Please design the floor and end walls of a dry box inside a robot vehicle. It holds an instrument case of 300 x 240 x 190 mm and 10 kg. Flat side sheets, 353 x 215.5 mm, are a separate part and close it left and right.

Origin: the vehicle's middle, at the rear face of the front cross tube, level with the shelf on which the box rests. The shelf supports only the rear 100 mm; a battery lies under the rest, its lid 4.5 mm lower and the two straps over it 1.5 mm lower. A bulkhead stands at y 353.

M5 threads: in the tube at z 203, in the bulkhead at z 179, each at x 0 and ±100. A foam seal comes down on the rim at z 215.5.

The whole box lifts out through an opening 278 mm wide, to reach the battery. Kerbs give 3 g. Quantity: 100 a year.

The case weighs 10 kg, so 3 g makes about 300 N. Spread over six screws that is 50 N each, and thin sheet will do for the walls.

It will not do for the floor, which lies free for 250 mm between front wall and shelf. The case presses on it with 300 N / (300 x 240 mm) = 0.0042 N/mm². A 1.5 mm aluminium plate has a bending stiffness of 22 100 Nmm; at 250 x 271 mm, hinged at its edges, it sags 0.0047 x 0.0042 x 250⁴ / 22 100 = 3.5 mm. Stiff corners and the stretch of the sheet may halve this, but only 1.5 mm is free above the battery's straps. So a 3 mm aluminium plate, 340 x 265 mm, is glued to the floor under the case. Even without the glue, both together are nine times as stiff, and sag 0.4 mm. The plate goes in after the side sheets are welded, as the heat would spoil the glue.

I bend one strip of 5052-H32 aluminium, 1.5 mm thick, into a U: front wall, floor and rear wall. This needs only two parallel bends, and leaves straight edges to which the side sheets are welded.

The strip is 271 mm wide. With a 1.5 mm sheet on each side the box becomes 274 mm, and passes the 278 mm opening. The space between tube and bulkhead is 353 mm long. A box of the same length has no play for bends, welds and paint, and can jam instead of lifting out. So outside it is 1.5 mm shorter, 351.5 mm. The side sheets must not take up this play again: I ask their designer to shorten them from 353 to 351.5 mm as well. The rear wall is screwed flat against the bulkhead, and slotted shims, slid in from above, fill the gap at the tube. Inside, 348.5 x 271 mm remains, and 211 mm from the plate up to the rim.

Both walls end at z 215.5, where the seal needs one level. The screw holes are 6 mm, three in each wall, and all are reached from inside the box.

The part in CadQuery (millimetres):

```python
"""Compartment, drawn from the vehicle's own origin: the brief's origin lies at y 320, z 316."""

import cadquery as cq

TUBE = 25
SKIN_T = 1.5
FRAME_TOP = 531.5
TOP_Z = FRAME_TOP - TUBE / 2
FRONT_POST_Y = 307.5
STEP_Z = 316
CROSS_SCREW_X = (-100, 0, 100)
COMPARTMENT, COMPARTMENT_RIM, COMPARTMENT_SCREW_Z = (268, 350, 220), FRAME_TOP, 495
COMPARTMENT_PLAY = 1.5  # the front wall stands so far off the tube; slotted shims fill the gap
FLOOR_PLATE = (265, 340, 3)

bend_radius = SKIN_T  # inside the bend

tube_face = FRONT_POST_Y + TUBE / 2
x, front, rear = COMPARTMENT[0] / 2 + SKIN_T, tube_face + COMPARTMENT_PLAY, tube_face + COMPARTMENT[1] + 2 * SKIN_T
middle, length, height = (front + rear) / 2, rear - front, COMPARTMENT_RIM - STEP_Z

# A folded sheet: floor, front wall and rear wall, open at both sides
inside = (
    cq.Workplane("XY", origin=(0, middle, STEP_Z + SKIN_T))
    .box(2 * x, length - 2 * SKIN_T, height - SKIN_T, centered=(True, True, False))
    .edges("|X and <Z")
    .fillet(bend_radius)
)
box = (
    cq.Workplane("XY", origin=(0, middle, STEP_Z))
    .box(2 * x, length, height, centered=(True, True, False))
    .edges("|X and <Z")
    .fillet(bend_radius + SKIN_T)
    .cut(inside)
)

# Screw holes in the front and rear walls
for y, z in ((front, TOP_Z), (rear, COMPARTMENT_SCREW_Z)):
    holes = (
        cq.Workplane("XZ", origin=(0, y, 0))
        .pushPoints([(u, z) for u in CROSS_SCREW_X])
        .circle(6 / 2)
        .extrude(12, both=True)
    )
    box = box.cut(holes)

# a separate plate, glued in under the case after welding
floor_plate = cq.Workplane("XY", origin=(0, middle, STEP_Z + SKIN_T)).box(*FLOOR_PLATE, centered=(True, True, False))

result = box.union(floor_plate)
```
